Four thin sensor leads cross the open nose of a small robot and must be held up, clear of a servo below and of a rod that swings up past their height, well to their right. Measured from the front one of two M3 fixing points on the deck, the leads pass 24 mm further forward, between 28 and 36 mm to the right, and 29 mm above the deck. The second fixing point is 6.4 mm behind the first. The same two screws clamp the deck to the hull, so the part must sit flat under their 5.6 mm heads. The leads weigh a few grams, and technicians will push against the part by hand. One a year, for indoor use.

The support is needed forward and to the right of the only fixing points, so a straight arch will not reach. I use a strip of S355MC steel 14 mm wide and 3 mm thick whose rising run is cut on a slant: over 25.3 mm of length it shifts 25 mm forward. All three bends stay parallel, so the brake needs no angled setting.

A flat foot with two 3.4 mm holes lies under the deck screws. The strip bends up by 55 degrees, then levels out into a 9.5 mm crest. Its top is about 26.7 mm above the deck, just below the leads. A last run slopes down on the far side and ends free.

Steel of this thickness is far stronger than the leads need; it is there for being leaned on. A hand's 100 N down on the middle of the crest acts 25 mm beyond the first bend and 25 mm forward of the foot's middle. In a strip 2 mm thick, bending and twist together would make about 370 MPa there, and plain mild steel yields at about 200 MPa. At 3 mm the stress there is about 170 MPa, and S355MC yields at 355 MPa or more. It is the grade for cold bending; plain S355 of this thickness may crack at a 2 mm inside radius. With a rising run of 27 mm the crest's top would stand at 28.1 mm and touch the leads where they slope down forward, so the run is 25.3 mm long. Inside radii are 2 mm, and black paint protects the steel.

The model, in OpenSCAD:

```openscad
// Cable bracket.
//
// The origin is the foot's front left corner, on the deck; forward is -x, right is +y and up is +z.
// The front fixing point, from which the brief measures, is at (3.8, 9.5).

$fn = 96;

eps = 0.01;
CLEAR_M3 = 3.4;
STRIP_T = 3;  // S355MC, to bear a hand's push on the crest
STRIP_BEND_R = 2;
BRACKET_W = 14;
BRACKET_RUNS = [[14.5, 0, 55], [25.3, -25, -55], [9.5, 0, -55], [21.5, 11, 0]];  // length, shift, angle
BRACKET_HOLES = [[3.8, 9.5], [10.2, 9.5]];
width = BRACKET_W;
runs = BRACKET_RUNS;
holes = BRACKET_HOLES;
lap = 0.1;  // degrees that a bend runs into the flats beside it

// An upward bend that starts at y = 0
module bend_up(angle) {
    translate([0, 0, STRIP_T + STRIP_BEND_R])
        rotate([0, 90, 0])
            rotate([0, 0, -lap])
                rotate_extrude(angle = angle + 2 * lap)
                    translate([STRIP_BEND_R, 0])
                        square([STRIP_T, width]);
}

module bend(angle) {
    if (angle > 0)
        bend_up(angle);
    else
        translate([0, 0, STRIP_T])
            mirror([0, 0, 1])
                bend_up(-angle);
}

// Run i, its bend and all the runs after it
module strip(i = 0) {
    length = runs[i][0];
    shift = runs[i][1];
    angle = runs[i][2];
    centre = angle > 0 ? STRIP_T + STRIP_BEND_R : -STRIP_BEND_R;

    linear_extrude(STRIP_T)
        polygon([[0, 0], [width, 0], [width + shift, length], [shift, length]]);

    if (i < len(runs) - 1)
        translate([shift, length, 0]) {
            if (angle != 0)
                bend(angle);
            translate([0, 0, centre])
                rotate([angle, 0, 0])
                    translate([0, 0, -centre])
                        strip(i + 1);
        }
}

difference() {
    strip();
    for (p = holes)
        translate([p[0], p[1], -eps])
            cylinder(d = CLEAR_M3, h = STRIP_T + 2 * eps);
}
```
